This body carries four contact pins at one end of a leak-sensing rope and takes a mating plug. Measure back from the plane where the plug stops.

- Plug nose: 11.5 mm diameter, 11.8 mm long, with a 1.6 mm key reaching 6.6 mm radius. It must squeeze a 9 x 1.5 mm O-ring by 0.35 mm.
- Plug's ring: right-hand inside thread, 3.5 mm lead, 15.8 mm crest and 17.6 mm root diameter, tooth centres 4.6 to 7.5 mm back when tight.
- Pins: on a 3 mm radius, 90° apart, one in line with the key. Shanks are 1.8 mm, and 2.8 mm flanges bear 15.5 mm back.
- Behind them, potting resin holds soldered tails, a 4.4 mm cord knot and the 6 mm rope's end. The knot's centre is 21.5 mm back.

The rope pulls with 310 N. A soft boot will be moulded over the rear. Everything must pass a 26 mm hole and survive wet floors; rigid plastic must be V-0. We need 20,000 a year.

The housing has to guide a plug, seal it and pass 310 N from resin to thread. I mould it in V-0 glass-filled PA6, split along the axis so that the outside thread releases.

The shroud's bore is 11.7 mm at its floor and widens with draft, leaving at least 0.2 mm for the nose. Its floor is 12.95 mm deep. With the nose at 11.8 mm, 1.15 mm remains for the 1.5 mm O-ring, which gives the 0.35 mm squeeze. The keyway is 1.7 mm wide at its bottom.

The 17.2 mm thread overlaps the ring's by 0.7 mm a side. Pin holes of 1.78 mm grip the 1.8 mm shanks through a 2.55 mm floor.

Behind it, a 15 mm deep cup holds the resin. Two 5 x 1.4 mm windows key it: 310 / 14 = 22 MPa if the bond fails. Two outside grooves hold the boot, and the 22.5 mm collar gives its mould a face to shut on.

The part in CadQuery (millimetres):

```python
"""Pin housing: z = 0 at the collar's face and runs toward the plug, which stops at z = 12."""

from math import cos, radians, sin, tan
import cadquery as cq

YELLOW = "#ffd92e plastic"
BLACK = "#2b2b2d plastic"
WIRES = [  # diameter, lay radius, groove and contact angle, finish
    (1.1, 2.45, 15, 90, YELLOW),  # 1: signal, 26 AWG copper
    (0.9, 2.3, 75, 180, BLACK),
    (0.9, 2.3, 255, 0, BLACK),  # 3: sensing
    (1.1, 2.45, 195, 270, YELLOW),  # 4: continuity, 26 AWG copper
]
CONTACT_R = 3
SHROUD_D = 15.2
SHROUD_L = 12
SHROUD_BORE = 11.7
LEAD_IN = 0.6
NOSE_L = 11.8
KEYWAY_W = 1.7
KEY_R = 6.6
PLAY = 0.2
DRAFT = 0.55
SLOPE = tan(radians(DRAFT))
THREAD_D, LEAD, THREAD_AT, THREAD_TURNS, THREAD_ROOT, THREAD_CREST = 17.2, 3.5, 1.7, 2.25, 1.9, 1
O_RING_CORD = 1.5
SQUEEZE = 0.35
CUP_REAR = -18.5
GROOVES, GROOVE_W, GROOVE_DEEP = (-11.6, -14.6), 1.4, 0.4  # outside, for the boot
WINDOW_W = 5  # two windows in the rear groove key the resin to the housing; tape shuts them until it has set
COLLAR_D, COLLAR_T, FLUTES, FLUTE_R, FLUTE_DEEP, BRIDGE = 22.5, 2.5, 8, 10, 0.6, (1.8, 1.2)
PIPS, PIP_W, PIP_H, PIP_AT = 4, 1, 0.15, 11
PIN_BARREL_D, PIN_CUP_D, PIN_FLOOR = 16, 12.8, -3.5
SEAT = SHROUD_L - NOSE_L - O_RING_CORD + SQUEEZE  # the shroud's floor
SHANK_D = 1.8
PIN_HOLE_D = SHANK_D - 0.02
CONTACTS = [(CONTACT_R * cos(radians(angle)), CONTACT_R * sin(radians(angle))) for *_, angle, _ in WIRES]


def turned(corners):
    """Revolves an outline of (diameter, z) or (diameter, z, blend radius) about Z."""
    points = [(d / 2, z) for d, z, *_ in corners]
    outline = cq.Sketch().polygon([*points, points[0]])
    for d, z, *blend in corners:
        if blend:
            outline = outline.reset().vertices(cq.NearestToPointSelector((d / 2, z, 0))).fillet(*blend)
    return cq.Workplane("XZ").placeSketch(outline.reset()).revolve(360, (0, 0, 0), (0, 1, 0))


def ridge(root_d, crest_d, z, turns):
    """A length of the right-hand coupling thread, from the X axis at height z."""
    sunk = root_d + (root_d - crest_d) / 10
    return (
        cq.Workplane("XZ")
        .polyline([(sunk / 2, -THREAD_ROOT / 2), (crest_d / 2, -THREAD_CREST / 2), (crest_d / 2, THREAD_CREST / 2), (sunk / 2, THREAD_ROOT / 2)])
        .close()
        .sweep(cq.Wire.makeHelix(LEAD, LEAD * turns, root_d / 2), isFrenet=True)
        .translate((0, 0, z))
    )


def grooved(d):
    """Corners of a barrel's grooves and rim, going back."""
    root = d - 2 * GROOVE_DEEP
    return [c for z in GROOVES for c in ((d, z + 0.3), (root, z), (root, z - GROOVE_W), (d, z - GROOVE_W - 0.1))] + [(d, CUP_REAR + 0.4), (d - 0.6, CUP_REAR)]


def cup(d, floor):
    """Corners of a cup's inside, from its rim to the middle of its floor."""
    return [(d, CUP_REAR), (d - 2 * SLOPE * (floor - CUP_REAR), floor), (0, floor)]


def windows(barrel_d):
    """The room that the two windows take, across the cup along Y."""
    return cq.Workplane("XY", origin=(0, 0, GROOVES[-1])).rect(WINDOW_W, barrel_d).extrude(-GROOVE_W)


mouth_d = SHROUD_BORE + 2 * SLOPE * (SHROUD_L - LEAD_IN - SEAT)
housing = turned([(0, SEAT), (SHROUD_BORE, SEAT), (mouth_d, SHROUD_L - LEAD_IN), (mouth_d + 2 * LEAD_IN, SHROUD_L),  # bore and lead-in
                  (SHROUD_D, SHROUD_L, 0.4), (SHROUD_D, 0, 0.5),  # shroud
                  (COLLAR_D, -0.2, 0.4), (COLLAR_D, -COLLAR_T, 0.3),  # collar: the boot's mould shuts on its rear face
                  (PIN_BARREL_D, -COLLAR_T), *grooved(PIN_BARREL_D), *cup(PIN_CUP_D, PIN_FLOOR)])
housing = housing.cut(windows(PIN_BARREL_D))

# flutes
flute = cq.Workplane("XY").center(COLLAR_D / 2 + FLUTE_R - FLUTE_DEEP, 0).circle(FLUTE_R).extrude(-COLLAR_T)
for k in range(FLUTES):
    housing = housing.cut(flute.rotate((0, 0, 0), (0, 0, 1), (k + 0.5) * 360 / FLUTES))

for turn in (k * THREAD_TURNS / 3 for k in range(3)):
    thread = ridge(SHROUD_D, THREAD_D, THREAD_AT + turn * LEAD, THREAD_TURNS / 3)
    housing = housing.union(thread.rotate((0, 0, 0), (0, 0, 1), 180 + 360 * turn))

# bridge across the thread's last turn; the ring is tight before it
housing = housing.union(cq.Workplane("XY", origin=(-SHROUD_D / 2, 0, THREAD_AT + LEAD / 2)).box(*BRIDGE, LEAD))

pips = cq.Workplane("XY", origin=(0, 0, PIP_AT)).polarArray(SHROUD_D / 2, 0, 360, PIPS).box(2 * PIP_H, PIP_W, PIP_W)
housing = housing.union(pips)

# keyway
keyway_l = KEY_R + 0.1
spread = 2 * SLOPE * SHROUD_L
keyway = (
    cq.Workplane("XY", origin=(0, keyway_l / 2, 0))
    .rect(KEYWAY_W, keyway_l)
    .workplane(offset=SHROUD_L)
    .rect(KEYWAY_W + spread, keyway_l + spread)
    .loft(ruled=True)
)
housing = housing.cut(keyway)

# the keyway's lead-in
lead_in = (
    cq.Workplane("XZ")
    .polyline([
        (-KEYWAY_W / 2 - LEAD_IN, SHROUD_L),
        (-KEYWAY_W / 2, SHROUD_L - LEAD_IN),
        (KEYWAY_W / 2, SHROUD_L - LEAD_IN),
        (KEYWAY_W / 2 + LEAD_IN, SHROUD_L),
    ])
    .close()
    .extrude(-KEY_R - PLAY)
)
housing = housing.cut(lead_in)

pin_holes = cq.Workplane("XY", origin=(0, 0, SEAT)).pushPoints(CONTACTS).circle(PIN_HOLE_D / 2).extrude(PIN_FLOOR - SEAT)
housing = housing.cut(pin_holes)

result = housing
```
